- Closes a robotic mower's sealed body; carries controls, sensor head and floating cover.
- Datum: x right, y forward of the drive axle, z above the lawn; mm.
- Tub rim, z 160, half outline: (106,−138), (106,−68), (128,−46), (128,262), (101,292), (101,384), (58,412). Wall 3 thick inside it, foam cord outside it.
- 4.2 screws: (0,−150), (±78,−150), (±118,−112), (±140,−42), (±140,42), (±140,146), (±140,250), (±113,348), (±95,402), (0,424).
- Buffers, 15 hexagon, M4, z 163: (±140,−92), (±128,314).
- Dome foam, 3 squeezed to 2, z 224.5; 2.9 screws: (0,66), (±56,133), (±81,245), (±35,355).
- Sensor housing, z 254: (0,140), (±26,300).
- Stop key: 3.8 pins at (±30.5,−76), z 232.5; 15 spring at y −29; cover screws (±50,−30).
- Control panel, z 237; 46 × 34 lens at (0,31); eight symbols at x ±42, pitch 11.
- The cutter's lift inside: frame up to z 221, its plate 217 at (±56,133); head of a cable tie, 5 square, up to 221.9 at (−9,236) with the cutter at its highest; the head's leads must keep off it.
- Hall boards hang below, screws at x ±15.5: y −32, −77, 391.
- Display board hangs below, its top at z 229.6; 2.2 screws: (±28.5,10.5), (±28.5,51.5).
- Water jets; 5,000 yearly.

One moulding has to seal, and also place everything above it. PC-ABS suits that: it is tough and shrinks little.

A flat 3 mm flange lies on the rim and squeezes the cord. Only the two holes at y 146 are close, at 4.8 mm. The others are 5.6 mm, so the farthest screws, 296 mm away in y, can be 0.7 mm off through shrinkage. The spigot has 1.1 mm of play for the same reason.

The roof rises in steps, to 180 mm at the sides and 224.5 mm along the middle, whose underside at 221.5 mm just clears the lift's frame. It does not clear the cable tie on the lift: with the cutter at its highest, the tie's head stands 0.4 mm above that underside. So a pocket 12 mm square and 1.5 mm deep is sunk into it at (−9,236), which leaves 1.5 mm of wall and 1.1 mm of room. The dome's screw bosses hang to 218.2 mm, and the two at (±56,133) clear the frame's plate by 1.2 mm. Bosses 1 mm longer would leave only 0.2 mm there, and moulding tolerances can use that up. The screw holes end at 219.4 mm, over 1.2 mm of floor. Bosses 2 mm high stop the dome's foam at its right squeeze. Hexagonal sockets keep the buffer plates from turning, and gussets brace their ears.

The Hall boards hang on bosses under closed wall, so no wire passes there. Holes for display, lights and touch springs lie under the bonded panel and lens. A rib at y 262 keeps the head's leads away from the cutter.

The part in CadQuery (millimetres):

```python
"""Lid."""

import math
import cadquery as cq

WALL = 3
DRAFT = 1  # degrees, on bosses and wells
POSTS = [(140, -92), (128, 314)]
BUFFER_D = 15
BUFFER_SOCKET = 1.8  # depth of the hexagonal sockets that keep their plates from turning
SHELL_MAGNETS = [(0, -84, 227.5), (0, 398, 183)]
BUMP_OFFSET = 4  # each sensor lies inboard of its magnet, so that a bump strengthens one signal and weakens the other
DOME_SCREWS = [(0, 66), (56, 133), (81, 245), (35, 355)]
HOUSING_SCREWS, HOUSING_BOSS_Z = [(0, 140), (26, 300)], 254
PANEL_W = 118
LENS_W = 46
LENS_L = 34
SCREEN_Y = 31
LED_X, LED_PITCH = 42, 11
KEY_Y = -29
KEY_PIVOT_Y = -76
KEY_FLANGE_Z = 232.5
KEY_ARM_X = 26
KEY_ARM_T = 3
KEY_PIN_D = 3.8
KEY_PIN_L = 6
TOUCH_D = 7
SPRING_D = 15
CONSOLE_Z = 237
CONSOLE_SCREW = (50, -30)
TUB = [(106, -138, 22), (106, -68, 16), (128, -46, 14), (128, 262, 24), (101, 292, 24), (101, 384, 24), (58, 412, 30)]  # x, y, corner radius
RIM_Z = 160
FLANGE_W = 7.6
LID_SCREWS = [(0, -150), (78, -150), (118, -112), (140, -42), (140, 42), (140, 146), (140, 250), (113, 348), (95, 402), (0, 424)]
LID_PLAY, LID_HOLE, LID_DATUM = 1.1, 5.6, 146  # round the spigot; the screws' holes, but for the close pair at this y that places the lid
LID_Z, DECK_Z = 180, 224.5
SPINE = [(72, -102, 20), (88, -40, 40), (88, 258, 40), (68, 322, 60), (44, 359, 20), (14, 372, 25)]
HATCH_W, HATCH_Y = 50, (268, 290)
BULKHEAD_Y, LOOM_Z = 262, 203  # the wall that keeps the head's leads from the cutter, and the height at which they are tied
TIE_BAR = (12, 3)
TIE_POCKET_AT, TIE_POCKET_W, TIE_POCKET_DEEP = (-9, 236), 12, 1.5  # room for the head of the cable tie on the cutter's lift
GASKET_GAP = 2
BOARD_T = 1.6
DISPLAY_BOARD_Z = 228
DISPLAY_HOLES = (28.5, 20.5)
HALL_HOLE_X = 15.5
HALL_SENSOR_Y = 3
PILOT = {2.2: 1.75, 2.9: 2.3, 3.5: 2.8, 4.2: 3.3}  # holes for thread-forming screws
CLEAR = {2.2: 2.6, 2.9: 3.4, 3.5: 4, 4.2: 4.8}
DOME_Z = DECK_Z + GASKET_GAP
HALL_PLACES = [(0, y - way * HALL_SENSOR_Y, top - 7.5) for y, top, way in ((KEY_Y, DECK_Z, 1), (SHELL_MAGNETS[0][1] + BUMP_OFFSET, DECK_Z, -1), (SHELL_MAGNETS[1][1] - BUMP_OFFSET, LID_Z, 1))]
UP = cq.Vector(0, 0, 1)


def tan(degrees):
    return math.tan(math.radians(degrees))


def both(places):
    """The places on the right, and their mirror images on the left."""
    return [(side * x, *rest) for x, *rest in places for side in ((1, -1) if x else (1,))]


def around(radius, count, start=0):
    return [(radius * math.cos(a := math.radians(start + k * 360 / count)), radius * math.sin(a)) for k in range(count)]


def group(solids):
    """Several solids on one stack, to be joined or cut together."""
    return cq.Workplane().newObject(solids)


def turned(profile, at=(0, 0)):
    """A body of revolution about an upright axis, from (radius, z) corners."""
    return cq.Workplane("XZ", origin=(*at, 0)).polyline(profile).close().revolve(360, (0, 0, 0), (0, 1, 0)).solids().val()


def peg(at, d, root, tip, draft=DRAFT):
    """An upright boss, well or core pin: d across at its root, narrowing toward its tip."""
    return turned([(0, root), (d / 2, root), (d / 2 - abs(tip - root) * tan(draft), tip), (0, tip)], at[:2])


def bore(at, d, mouth, end, lead=0.5):
    """A plain upright hole with a lead-in at its mouth."""
    way = math.copysign(1, end - mouth)
    return turned([(0, mouth), (d / 2 + lead, mouth), (d / 2, mouth + way * lead), (d / 2, end), (0, end)], at[:2])


def pilot(at, screw, mouth, end):
    """The drafted hole for a thread-forming screw, with its lead-in."""
    way, r, lean = math.copysign(1, end - mouth), PILOT[screw] / 2, abs(end - mouth) * tan(0.6) / 2
    return turned([(0, mouth), (r + lean + 0.4, mouth), (r + lean, mouth + way * 0.4), (r - lean, end), (0, end)], at[:2])


def outline(corners, grow=0.0, z=0.0):
    """A closed polygon through (x, y, corner radius), anticlockwise, grown outward."""
    arcs = []
    for k, (x, y, r) in enumerate(corners):
        p = cq.Vector(x, y, z)
        before = cq.Vector(*corners[k - 1][:2], z)
        after = cq.Vector(*corners[(k + 1) % len(corners)][:2], z)
        a, b = (p - before).normalized(), (after - p).normalized()
        turn, half = math.copysign(1, a.cross(b).z), (b - a).normalized()
        centre, radius = p + half * (r / abs(a.cross(half).z)), r + turn * grow
        arcs.append([centre + way * radius for way in (a.cross(UP) * turn, half * -1, b.cross(UP) * turn)])
    edges = []
    for k, arc in enumerate(arcs):
        edges.append(cq.Edge.makeThreePointArc(*arc))
        edges.append(cq.Edge.makeLine(arc[2], arcs[(k + 1) % len(arcs)][0]))
    return cq.Wire.assembleEdges(edges)


def closed(half):
    """The whole polygon, from its right half."""
    return [*half, *((-x, y, r) for x, y, r in half[::-1])]


def oblong(w, l, r, at=(0, 0)):
    return [(at[0] + i * w / 2, at[1] + j * l / 2, r) for i, j in ((1, -1), (1, 1), (-1, 1), (-1, -1))]


def tiers(corners, *levels):
    """A solid through the outline at each (growth, z)."""
    return cq.Solid.makeLoft([outline(corners, grow, z) for grow, z in levels], True)


def drafted(corners, root, tip, grow=0.0, draft=DRAFT):
    """The outline at its root, narrowing toward its tip."""
    return tiers(corners, (grow, root), (grow - abs(tip - root) * tan(draft), tip))


def rib(a, b, t, root, tip, draft=0.5):
    """An upright rib from a to b, t thick at its root."""
    a, b = cq.Vector(a), cq.Vector(b)
    along = (b - a).normalized()
    across, less = along.cross(UP), abs(tip - root) * tan(draft)

    def level(cut, z):
        ends = ((a, 1, 1), (b, -1, 1), (b, -1, -1), (a, 1, -1))
        return cq.Wire.makePolygon([end + along * (way * cut) + across * (side * (t / 2 - cut)) + UP * z for end, way, side in ends], close=True)

    return cq.Solid.makeLoft([level(0, root), level(less, tip)], True)


def hexagon(across, at=(0, 0), r=1):
    return [(at[0] + x, at[1] + y, r) for x, y in around(across / math.sqrt(3), 6)]


def buffer_socket(at, floor, way):
    """The room for a buffer's hexagonal plate, with its lead-in."""
    return tiers(hexagon(BUFFER_D, at), (0.15, floor), (0.2, floor + way * (BUFFER_SOCKET - 0.5)), (0.7, floor + way * BUFFER_SOCKET))


LEDS = [(side * LED_X, SCREEN_Y + (k - 1.5) * LED_PITCH) for side in (1, -1) for k in range(4)]
TOUCH_KEYS = LEDS[:4]  # start, home, next and OK


def outward(x, y):
    """The way in which a lid screw's ear stands off the rim."""
    edge = min(outline(closed(TUB)).Edges(), key=cq.Vertex.makeVertex(x, y, 0).distance)
    if edge.geomType() == "CIRCLE":
        return (cq.Vector(x, y, 0) - edge.arcCenter()).normalized()
    return edge.tangentAt(0).cross(UP)


DISPLAY_SCREWS = both([(DISPLAY_HOLES[0], SCREEN_Y + way * DISPLAY_HOLES[1]) for way in (-1, 1)])
LOOM_BAR_Y = HATCH_Y[1] + TIE_BAR[1] / 2 + 0.2

shape, spine, tier = closed(TUB), closed(SPINE), oblong(PANEL_W - 4, 61, 8, (0, SCREEN_Y - 1))
flange, roof, deck, screws, posts = RIM_Z + WALL, LID_Z - WALL, DECK_Z - WALL, both(LID_SCREWS), both(POSTS)
spigot = -WALL - LID_PLAY

lid = cq.Workplane(obj=tiers(shape, (spigot - 0.3, RIM_Z - 4), (spigot, RIM_Z), (FLANGE_W, RIM_Z), (FLANGE_W - 0.1, flange), (spigot + 0.5, flange), (spigot, roof), (spigot - 3, LID_Z)))
lid = lid.union(group([tiers(spine, (1.6, roof), (0, DECK_Z - 1), (-1, DECK_Z)), drafted(tier, deck, CONSOLE_Z, draft=2)]))

# Ears for the screws and for the shell's buffers
lid = lid.union(group(
    [peg(p, 11, RIM_Z, flange) for p in screws]
    + [peg(p, 26, RIM_Z, flange) for p in posts]
    + [peg(p, 21.6, flange, flange + BUFFER_SOCKET) for p in posts]
))
lid = lid.union(group([rib(p, cq.Vector(p) - outward(*p) * 7, 10, RIM_Z, flange) for p in screws]))
for x, y in posts:
    wall_x = math.copysign((TUB[0][0] if y < 0 else TUB[-2][0]) + spigot - 1.2, x)
    lid = lid.union(group([rib((x, y), (wall_x, y), 25, RIM_Z, flange)]))
    gusset = ((x, 1.1, flange - 1), (wall_x + math.copysign(3, x), 0.9, roof - 1))
    lid = lid.union(group([
        cq.Solid.makeLoft([
            cq.Wire.makePolygon([cq.Vector(wall_x, v - t, z), cq.Vector(end, v - t, z), cq.Vector(end, v + t, z), cq.Vector(wall_x, v + t, z)], close=True)
            for end, t, z in gusset
        ], True)
        for v in (y - 11, y + 11)
    ]))
lid = lid.cut(group([tiers(shape, (spigot - 2.3, RIM_Z - 5), (spigot - 2.8, roof - 1.4), (spigot - 4.2, roof))]))
lid = lid.cut(group([tiers(spine, (1.6 - WALL, roof - 1), (-WALL, deck)), drafted(tier, deck - 1, CONSOLE_Z - WALL, -2.8, 2)]))
lid = lid.cut(group(
    [peg(p, CLEAR[4.2] if p[1] == LID_DATUM else LID_HOLE, RIM_Z, flange, 0) for p in screws]
    + [body for p in posts for body in (buffer_socket(p, flange, 1), bore(p, 4.5, flange, RIM_Z))]
))

# Dome: screw bosses that limit the gasket's squeeze and end clear of the lift's frame, towers for the sensor housing, a hatch for the leads
lugs, towers, console = both(DOME_SCREWS), both(HOUSING_SCREWS), both([CONSOLE_SCREW])
lid = lid.union(group(
    [peg(p, 6.4, DECK_Z, DOME_Z) for p in lugs]
    + [peg(p, 6.6, deck + 1, DECK_Z - 6.3) for p in lugs]
    + [peg(p, 6.6, deck + 1, DECK_Z - 10) for p in console]
    + [peg(p, 13.5, DECK_Z, HOUSING_BOSS_Z) for p in towers]
))
lid = lid.cut(group([pilot(p, 2.9, DOME_Z, DECK_Z - 5.1) for p in lugs] + [pilot(p, 2.9, DECK_Z, DECK_Z - 8) for p in console]))
lid = lid.cut(group([peg(p, 8.8, deck, HOUSING_BOSS_Z - 2.5) for p in towers] + [peg(p, CLEAR[2.9], deck, HOUSING_BOSS_Z, 0) for p in towers]))
lid = lid.cut(group([drafted(oblong(HATCH_W, HATCH_Y[1] - HATCH_Y[0], 8, (0, sum(HATCH_Y) / 2)), DECK_Z, deck)]))

# The pocket over the cable tie on the cutter's lift
lid = lid.cut(group([drafted(oblong(TIE_POCKET_W, TIE_POCKET_W, 2, TIE_POCKET_AT), deck - 1, deck + TIE_POCKET_DEEP)]))

# The bulkhead between those leads and the cutter, and the bar that they are tied to
reach, (w, t), more = SPINE[2][0] - 2, TIE_BAR, (deck - LOOM_Z) * tan(0.5)
lid = lid.union(group([
    rib((-reach, BULKHEAD_Y), (reach, BULKHEAD_Y), 2.6, deck, RIM_Z + 2),
    rib((-w / 2 - more, LOOM_BAR_Y), (w / 2 + more, LOOM_BAR_Y), t + 2 * more, deck, LOOM_Z - 5),
]))

# Display window, holes for the lights and the touch springs
lid = lid.cut(group([
    drafted(oblong(LENS_W - 7, LENS_L - 6, 1, (0, SCREEN_Y)), CONSOLE_Z, CONSOLE_Z - WALL),
    *(peg(p, TOUCH_D + 0.5 if p in TOUCH_KEYS else 3.5, CONSOLE_Z, CONSOLE_Z - WALL) for p in LEDS),
]))

# Saddles for the stop key's hinge, the seat of its spring, bosses for the boards
half, low, top = KEY_PIN_D / 2 + 0.1, KEY_FLANGE_Z - KEY_PIN_D / 2 - 0.1, KEY_FLANGE_Z + 1.8
for x, y in both([(KEY_ARM_X + (KEY_ARM_T + KEY_PIN_L) / 2 - 0.2, KEY_PIVOT_Y)]):
    slot = (
        cq.Workplane("YZ", origin=(x - 5, y, 0))
        .polyline([(half, low), (half + 0.04, top - 0.6), (half + 0.6, top), (-half - 0.6, top), (-half - 0.04, top - 0.6), (-half, low)])
        .close()
        .extrude(10)
    )
    saddle = cq.Workplane(obj=rib((x, y - 4.5), (x, y + 4.5), KEY_PIN_L - 1.4, DECK_Z, top)).cut(slot)
    lid = lid.union(saddle)
lid = lid.union(group([turned([(SPRING_D / 2 + 0.3, DECK_Z), (SPRING_D / 2 + 2, DECK_Z), (SPRING_D / 2 + 1.9, DECK_Z + 1.5), (SPRING_D / 2 + 0.7, DECK_Z + 1.5)], (0, KEY_Y))]))
hung = [(p, DISPLAY_BOARD_Z + BOARD_T) for p in DISPLAY_SCREWS] + [((x + way * HALL_HOLE_X, y), z) for x, y, z in HALL_PLACES for way in (1, -1)]
lid = lid.union(group([peg(p, 5.6, z + 5.5, z) for p, z in hung]))
lid = lid.cut(group([pilot(p, 2.2, z, z + 5.6) for p, z in hung]))

result = lid
```
